- Job: holds the servo that turns a small desktop robot arm, shaft upwards, on top of four standoffs.
- Datum: the middle of the servo's case.
- Standoffs: M3, 4.7 mm across flats, on a 45 mm square about the datum.
- Servo: case 22.8 x 12.2 mm, which rises through the plate; ears 32.3 mm over all and 2.5 mm thick, which bear on the underside.
- A clamping collar below the ears is held by two M3 screws at 9.6 mm either side of the datum, across the case. They come up from below and must hold in this piece without nuts.
- The turret turns 10.5 mm above the standoffs' tops.
- Loads: 0.18 N m about the shaft at stall, 0.11 N m of overturning, 1.4 N of weight.
- Indoors, built by pupils; 2,000 a year.

The plate must stop the servo from twisting and let a pupil clamp it from below. I cut it from 3 mm acrylic by laser, since it is flat and needs only holes.

The window is 23.3 x 12.7 mm, 0.5 mm over the case each way, so its edges take the torque: 0.18 N m over 22.8 mm is about 8 N at the case's ends. The two collar holes are 2.7 mm, in which an M3 screw forms its own thread. They leave 1.9 mm of sheet to the window.

The four corner holes are 3.2 mm clearance for the standoff screws. A 51.5 mm square leaves 1.65 mm outside them, and its corners are rounded to 3 mm. Plate and screw heads together rise 5.4 mm, which stays below the turret.

CAD program (build123d, mm):

```python
"""Servo plate."""

from build123d import *

T = 3  # acrylic sheet
CLEAR = 3.2  # an M3 screw passes
PILOT = 2.7  # an M3 screw forms its own thread; wide, as acrylic is brittle
SERVO_L, SERVO_W = 22.8, 12.2
WINDOW_L, WINDOW_W = SERVO_L + 0.5, SERVO_W + 0.5
COLLAR_SCREWS = 19.2
ARM_POSTS, SERVO_PLATE, SERVO_PLATE_R = 45, 51.5, 3
ARM_POST_XY = [(i * ARM_POSTS / 2, j * ARM_POSTS / 2) for i in (-1, 1) for j in (-1, 1)]


def holes(d, *points):
    with Locations(*points):
        Circle(d / 2, mode=Mode.SUBTRACT)


def servo_window(x, y, hole):
    """The window for a servo's case, between the two collar screws."""
    with Locations((x, y)):
        Rectangle(WINDOW_L, WINDOW_W, mode=Mode.SUBTRACT)
    holes(hole, (x, y - COLLAR_SCREWS / 2), (x, y + COLLAR_SCREWS / 2))


with BuildPart() as plate:
    with BuildSketch():
        RectangleRounded(SERVO_PLATE, SERVO_PLATE, SERVO_PLATE_R)
        servo_window(0, 0, PILOT)
        holes(CLEAR, *ARM_POST_XY)
    extrude(amount=T)

result = plate.part
```
